A climbing robot hangs from the gripper that holds the pole. This part joins that gripper's chassis to the arm's last drive. Datum: the drive's axis, with x from its output face towards the pole.

- Drive hub: 74 mm across, spigot 42 x 3, eight M5 threads on a 56 mm circle from 22.5°, a 4 mm dowel at z 28.
- A cover's inside stands at x 8.6 over the hub.
- Chassis: two plates 8 mm thick end at x 14, with middle planes at z -44 and z -90. M5 threads in their ends at y ±38 (upper) and y ±28.5 (lower); 4 mm dowels at y ±28.5 in the upper.
- A motor 43 mm across lies along x at z -67 and reaches back to x -4.
- The shell needs M3 threads at x 4, y ±45, facing down at z -86.
- Load: 130 N m of bending, 150 N m about the axis.
- Outdoors under covers; 40 a year.

The bending arrives at the hub and leaves as a push and a pull in two plates 46 mm apart: 130 / 0.046 = 2.8 kN. Between them this piece works as a plate in bending, so I mill it from 7075-T6 and use the full 14 mm that the chassis leaves.

Over the hub only 8.6 mm is free. There the head is 8 mm thick with countersunk screws. The step lies at z -35, near the hub's rim. The first two countersinks leave 48 mm of surface: 130,000 / (48 x 8² / 6) gives 254 MPa, half the alloy's yield.

A 45 mm window passes the motor, and a 16 mm hole stands on either side of it. At that height 23 mm of width is left and 73 N m of the bending: 73,000 / (23 x 14² / 6) gives about 97 MPa. Pilot and dowel locate the hub, and two more dowels locate the upper plate, so the screws only clamp. The piece is anodised.

The model, in FreeCAD:

```python
"""Gripper bracket. Both plates butt on its face, and are screwed to it from behind."""

import math
import FreeCAD as App
import Part
from FreeCAD import Vector

PITCH = {2.5: 0.45, 3: 0.5, 4: 0.7, 5: 0.8}
CLEARANCE = {2.5: 2.9, 3: 3.4, 4: 4.5, 5: 5.5}
SUNK_HEAD = 2.24  # ISO 10642: the head is this many times the thread
PLAY = 0.04
LEAD = 0.5
CORNER_R = 5.5  # inside corners of milled pieces


def circle_of(count, across, start=0):
    """A bolt circle."""
    return [polar(across / 2, start + 360 * k / count) for k in range(count)]


def polar(radius, angle):
    return radius * math.cos(math.radians(angle)), radius * math.sin(math.radians(angle))


def both_sides(*points):
    return [(x, side * y) for x, y in points for side in (1, -1)]


PLATE_T = 8
SPIGOT_D = 42
OUTPUT_HOLES, DOWEL_D, DOWEL_AT = circle_of(8, 56, 22.5), 4, (28, 0)
OUTPUT_PLATE_D = 70
COVER_THREAD = 7
JAW_Z = -59
OUTER_SHELL_SCREWS = both_sides((4, 45))
SINGLE_T = 8
WHEEL_W = 22
WHEEL_WEB = 15
CHASSIS_GAP = 38
CHASSIS_T = 8
MOTOR_WINDOW = 46
BRACKET_T, BRACKET_W, BRACKET_FOOT, BRACKET_RIM, BRACKET_HOLES, HEAD_STEP = 14, 100, 70, 2.5, (36, -64, 16), -35
LEVER_TOP = JAW_Z + SINGLE_T / 2
WHEEL_Z = LEVER_TOP - SINGLE_T - WHEEL_WEB
WORM_Z = WHEEL_Z + WHEEL_W / 2
TOP_Z, BOTTOM_Z = WORM_Z + CHASSIS_GAP / 2, WORM_Z - CHASSIS_GAP / 2  # inner faces of the two plates
TOP_MID, BOTTOM_MID, DECK_Z = TOP_Z + CHASSIS_T / 2, BOTTOM_Z - CHASSIS_T / 2, TOP_Z + CHASSIS_T
BRACKET_SCREWS = [(y, TOP_MID) for y in (38, -38)] + [(y, BOTTOM_MID) for y in (28.5, -28.5)]
BRACKET_DOWELS = [(y, TOP_MID) for y in (28.5, -28.5)]
X, Z = Vector(1, 0, 0), Vector(0, 0, 1)


def line(a, b):
    """A straight edge between two (y, z) points."""
    return Part.LineSegment(Vector(0, *a), Vector(0, *b)).toShape()


def arc(a, b, c):
    """An arc through three (y, z) points."""
    return Part.Arc(Vector(0, *a), Vector(0, *b), Vector(0, *c)).toShape()


def drill(shape, places, way, across, depth):
    """Bores that start at the given places and run along way."""
    for place in places:
        shape = shape.cut(Part.makeCylinder(across / 2, depth, place, way))
    return shape


def tap(shape, places, way, size, depth):
    """A blind thread, drilled three pitches deeper."""
    shape = drill(shape, places, way, size, depth)
    return drill(shape, places, way, size - PITCH[size], depth + 3 * PITCH[size])


def seat(shape, places, way, across, depth):
    """A bore with a lead-in."""
    shape = drill(shape, places, way, across, depth)
    for place in places:
        shape = shape.cut(Part.makeCone(across / 2 + LEAD, across / 2, LEAD, place, way))
    return shape


def countersink(shape, places, way, size):
    for place in places:
        shape = shape.cut(Part.makeCone(SUNK_HEAD * size / 2, size / 2, (SUNK_HEAD - 1) * size / 2, place, way))
    return shape


def on_hub(points, x=0):
    """Places on the roll joint's hub, whose own x points up."""
    return [Vector(x, across, up) for up, across in points]


def on_end(points, x=0):
    """Places at the given y and z on a face square to x."""
    return [Vector(x, y, z) for y, z in points]


def output_holes(shape):
    """Pilot, dowel and screws for a joint's hub, from the face that it bears on."""
    shape = seat(shape, [Vector(0, 0, 0)], X, SPIGOT_D, PLATE_T)
    shape = drill(shape, on_hub(OUTPUT_HOLES), X, CLEARANCE[5], PLATE_T)
    return drill(shape, on_hub([DOWEL_AT]), X, DOWEL_D + PLAY / 2, PLATE_T)


head, foot, side = OUTPUT_PLATE_D / 2, BRACKET_FOOT / 2, BRACKET_W / 2
shoulder, sole = DECK_Z + BRACKET_RIM, BOTTOM_Z - CHASSIS_T - BRACKET_RIM
bulge = CORNER_R * (1 - math.sqrt(0.5))  # from a corner to the middle of its arc, along y and z


def flank(way):
    """The edges of one side of the outline, from the head down to the sole."""
    return [
        line((way * head, 0), (way * head, shoulder + CORNER_R)),
        arc(
            (way * head, shoulder + CORNER_R),
            (way * (head + bulge), shoulder + bulge),
            (way * (head + CORNER_R), shoulder),
        ),
        line((way * (head + CORNER_R), shoulder), (way * side, shoulder)),
        line((way * side, shoulder), (way * side, BOTTOM_Z)),
        line((way * side, BOTTOM_Z), (way * (foot + CORNER_R), BOTTOM_Z)),
        arc(
            (way * (foot + CORNER_R), BOTTOM_Z),
            (way * (foot + bulge), BOTTOM_Z - bulge),
            (way * foot, BOTTOM_Z - CORNER_R),
        ),
        line((way * foot, BOTTOM_Z - CORNER_R), (way * foot, sole + BRACKET_RIM)),
        line((way * foot, sole + BRACKET_RIM), (way * (foot - BRACKET_RIM), sole)),
    ]


outline = flank(1)
outline.append(line((foot - BRACKET_RIM, sole), (BRACKET_RIM - foot, sole)))
outline += flank(-1)[::-1]
outline.append(arc((-head, 0), (0, head), (head, 0)))

bracket = Part.Face(Part.Wire(outline)).extrude(X * BRACKET_T)
bracket = drill(bracket, on_end([(0, WORM_Z)]), X, MOTOR_WINDOW - 1, BRACKET_T)
bracket = drill(
    bracket, on_end([(way * BRACKET_HOLES[0], BRACKET_HOLES[1]) for way in (1, -1)]), X, BRACKET_HOLES[2], BRACKET_T
)
bracket = bracket.cut(
    Part.makeBox(BRACKET_T - PLATE_T, BRACKET_W, head - HEAD_STEP, Vector(PLATE_T, -side, HEAD_STEP))
)
bracket = output_holes(bracket)
bracket = countersink(bracket, on_hub(OUTPUT_HOLES, PLATE_T), -X, 5)
bracket = drill(bracket, on_end(BRACKET_SCREWS), X, CLEARANCE[5], BRACKET_T)
bracket = drill(bracket, on_end(BRACKET_DOWELS), X, DOWEL_D + PLAY / 2, BRACKET_T)
bracket = tap(bracket, [Vector(x, y, BOTTOM_Z) for x, y in OUTER_SHELL_SCREWS], Z, 3, COVER_THREAD)

result = bracket.removeSplitter()
Part.show(result)
```
